Needed: 800 a year of the piece that holds a 40 mm underwater motor below an ROV's frame. Both motors of a unit use the same piece. Datum: the rotor axis in the motor's seat face; x to the right seen from the front.
- Motor, behind the face: a 13.96 mm pilot reaches 6 mm forward; four M3 threads, 5.3 mm deep, lie on a 25 mm circle, above, below and beside the axis.
- A 9 mm retaining clip on the shaft, 6.2 to 6.9 mm ahead of the face, must stay within reach from below.
- Frame pad: its underside is 30 mm above the axis and it is 4 mm thick. It has 3.4 mm holes at x −13 and 4, 8 mm ahead, and at x −4.5, 13.5 and 29.5 mm ahead; the last carries no screw.
- A key under the pad, 2.95 × 31.9 × 1.5 mm, runs fore and aft, centred at x −0.25, 18 mm ahead. It alone sets the direction.
- Loads: 48 N along the axis, either way, and 0.87 N m about it, in sea water.

The motor needs an upright face and the pad a level one, so I saw this from 6061-T6 angle, mill the seat face first and then the foot, and anodise it black.

The upright is 35 mm wide and 5.5 mm thick. Just under the foot, thrust gives 48 N × 24 mm = 1.15 N m on 176 mm³, or 6.5 MPa. Its 14 mm bore goes right through, so the pilot stands 0.5 mm proud and the clip lies in the open.

The foot is 36 mm long, which lets a closed keyway of 3 × 32 mm fit inside it. At 1.8 mm deep the keyway clears the key's underside, and the foot seats on the pad. The foot is 6 mm thick, which an M3 × 10 screw fills after passing the 4 mm pad. When the thrust reverses, the most loaded of the three screws takes about 63 N. A fourth tapped hole lies further forward.

The part in OpenSCAD (millimetres):

```openscad
// Motor bracket.

$fn = 96;

AXIS_DROP = 42;  // rotor axis under the frame's top
SEAT_Y = -12;  // seat face from the frame's middle, as is FOOT_ROW_Y; in this program the seat face is y = 0 and -y points forward
EDGE = 0.3;  // broken edges and lead-ins
M3 = 3;
M3_CLEAR = 3.4;
STEP = 8;  // the pad's upper side under the frame's top
PAD = 4;
FOOT_OFFSET = -4.5;  // the hole pattern lies this far to the left of the rotor axis
FOOT_ROW_Y = -20;
FOOT_SPREAD = 8.5;
FOOT_PATTERN = [[-FOOT_SPREAD, 0], [FOOT_SPREAD, 0], [0, -5.5], [0, -21.5]];  // the first three carry screws
KEYWAY_W = 3;
KEYWAY_L = 32;
KEYWAY_DEPTH = 1.8;
KEY_X = FOOT_OFFSET + FOOT_SPREAD / 2;  // from the rotor axis
KEY_Y = -18;  // from the seat face
BRACKET_W = 35;
UPRIGHT_T = 5.5;
BRACKET_H = AXIS_DROP - STEP - PAD;
FOOT_W = 26;
FOOT_L = 36;
FOOT_T = 6;
FOOT_R = 3.5;
FOOT_HOLES = [for (p = FOOT_PATTERN) [FOOT_OFFSET + p[0], FOOT_ROW_Y - SEAT_Y + p[1]]];
PILOT_D = 14;
MOTOR_PCD = 25;
MOTOR_SCREWS = 4;
eps = 0.01;


module upright_outline() {
    circle(d = BRACKET_W);
    translate([-BRACKET_W / 2, 0])
        square([BRACKET_W, BRACKET_H]);
}

module foot_outline() {
    left = -BRACKET_W / 2;
    right = FOOT_W - BRACKET_W / 2;

    translate([left, -UPRIGHT_T])
        square([BRACKET_W, UPRIGHT_T]);
    hull() {
        translate([left, -UPRIGHT_T])
            square([FOOT_W, UPRIGHT_T]);
        for (x = [left + FOOT_R, right - FOOT_R])
            translate([x, -FOOT_L + FOOT_R])
                circle(FOOT_R);
    }
    // inner corner between foot and upright
    translate([right, -UPRIGHT_T - FOOT_R])
        difference() {
            translate([-eps, 0])
                square(FOOT_R + eps);
            translate([FOOT_R, 0])
                circle(FOOT_R);
        }
}

// A slot along y from z = 0 up, with end radii r1 below and r2 above.
module keyway_slot(h, r1, r2) {
    hull()
        for (side = [-1, 1])
            translate([KEY_X, KEY_Y + side * (KEYWAY_L - KEYWAY_W) / 2, 0])
                cylinder(h = h, r1 = r1, r2 = r2);
}

module keyway() {
    translate([0, 0, BRACKET_H - KEYWAY_DEPTH])
        keyway_slot(KEYWAY_DEPTH + eps, KEYWAY_W / 2, KEYWAY_W / 2);
    translate([0, 0, BRACKET_H - EDGE])
        keyway_slot(EDGE + eps, KEYWAY_W / 2, KEYWAY_W / 2 + EDGE + eps);
}

module motor_holes() {
    rotate([90, 0, 0])
        translate([0, 0, -eps]) {
            cylinder(h = UPRIGHT_T + 2 * eps, d = PILOT_D);
            cylinder(h = EDGE + eps, r1 = PILOT_D / 2 + EDGE + eps, r2 = PILOT_D / 2);
            for (i = [0 : MOTOR_SCREWS - 1])
                rotate([0, 0, i * 360 / MOTOR_SCREWS])
                    translate([MOTOR_PCD / 2, 0, 0])
                        cylinder(h = UPRIGHT_T + 2 * eps, d = M3_CLEAR);
        }
}

module foot_holes() {
    for (p = FOOT_HOLES)
        translate([p[0], p[1], BRACKET_H - FOOT_T - eps])
            cylinder(h = FOOT_T + 2 * eps, d = M3);
}

module bracket() {
    difference() {
        union() {
            rotate([90, 0, 0])
                linear_extrude(height = UPRIGHT_T)
                    upright_outline();
            translate([0, 0, BRACKET_H - FOOT_T])
                linear_extrude(height = FOOT_T)
                    foot_outline();
        }
        keyway();
        motor_holes();
        foot_holes();
    }
}

bracket();
```
